This is the inner half of a drone's arm. x runs outward from its inner end.

- Both neighbours have sockets for a 35 mm square with 12 mm corner radii. The body's socket holds the tube from x = 0 to 80, the hinge's from x = 161 to its floor at x = 223.
- M3 screws come through the sockets from outside: at x = 9 and 31 from above and below, and at x = 173 and 199 from all four sides.
- Two 4.2 mm power leads and a 2 mm signal lead run through the middle, so no screw may cross.
- The rotor pulls up with 118 N at x = 599.5.

Spray chemicals and washing reach the outside. The yearly need is 24,000. Every gram is taken from the payload.

The bending moment is greatest where the tube leaves the body: 118 N x (599.5 - 80) mm = 61 N m. A 1 mm wall in this section has a modulus of about 1,100 mm3, so the stress is 55 MPa. Aluminium 6061-T6 yields at about 240 MPa, and the tube weighs only 70 g.

The holes in the hinge's socket matter too. At x = 173 about 42 N m is left and the section is down to some 900 mm3: 46 MPa, or roughly 140 at the edge of a hole. That still holds.

A 1 mm wall is too thin to tap, so each screw gets a countersunk M3 rivet nut. The holes are 5 mm, with a 6 mm countersink that keeps the nuts' heads flush, so that the tube still slides into its sockets. The nuts end near the wall and leave the middle to the leads.

The tube is sawn to 223 mm, drilled in a jig and anodised against the chemicals.

CAD program (FreeCAD, mm):

```python
"""Inner tube."""

import FreeCAD as App
import Part
from FreeCAD import Vector

HINGE_R = 330
TUBE_NUT_D = 5
TUBE_NUT_HEAD = 6
ROOT_R = 104
ROOT_SCREWS = (113, 135)
INNER = 35
INNER_CORNER = 12
TUBE_WALL = 1
BULKHEAD = 3
HINGE_SCREWS = (-53, -27)
INNER_TUBE_LENGTH = HINGE_R - BULKHEAD - ROOT_R
QUARTERS = [App.Rotation(Vector(1, 0, 0), a) for a in range(0, 360, 90)]
INNER_SCREWS = [*((HINGE_R + x, q) for x in HINGE_SCREWS for q in range(4)), *((r, q) for r in ROOT_SCREWS for q in (0, 2))]   # radius and quarter
INNER_NUTS = [App.Placement(Vector(r - ROOT_R, 0, 0), QUARTERS[q]) for r, q in INNER_SCREWS]


def rounded_bar(side, corner):
    bar = Part.makeBox(INNER_TUBE_LENGTH, side, side, Vector(0, -side / 2, -side / 2))
    return bar.makeFillet(corner, [e for e in bar.Edges if e.Length > side + 1])


tube = rounded_bar(INNER, INNER_CORNER).cut(rounded_bar(INNER - 2 * TUBE_WALL, INNER_CORNER - TUBE_WALL))

# 90 degree countersink, from the outer face inwards
top = Vector(0, 0, INNER / 2)
down = Vector(0, 0, -1)
hole = Part.makeCylinder(TUBE_NUT_D / 2, 3, top, down)
sink = Part.makeCone(TUBE_NUT_HEAD / 2, TUBE_NUT_D / 2, (TUBE_NUT_HEAD - TUBE_NUT_D) / 2, top, down)
nut = hole.fuse(sink).removeSplitter()

result = tube.cut([nut.transformed(p.toMatrix()) for p in INNER_NUTS])
Part.show(result)
```
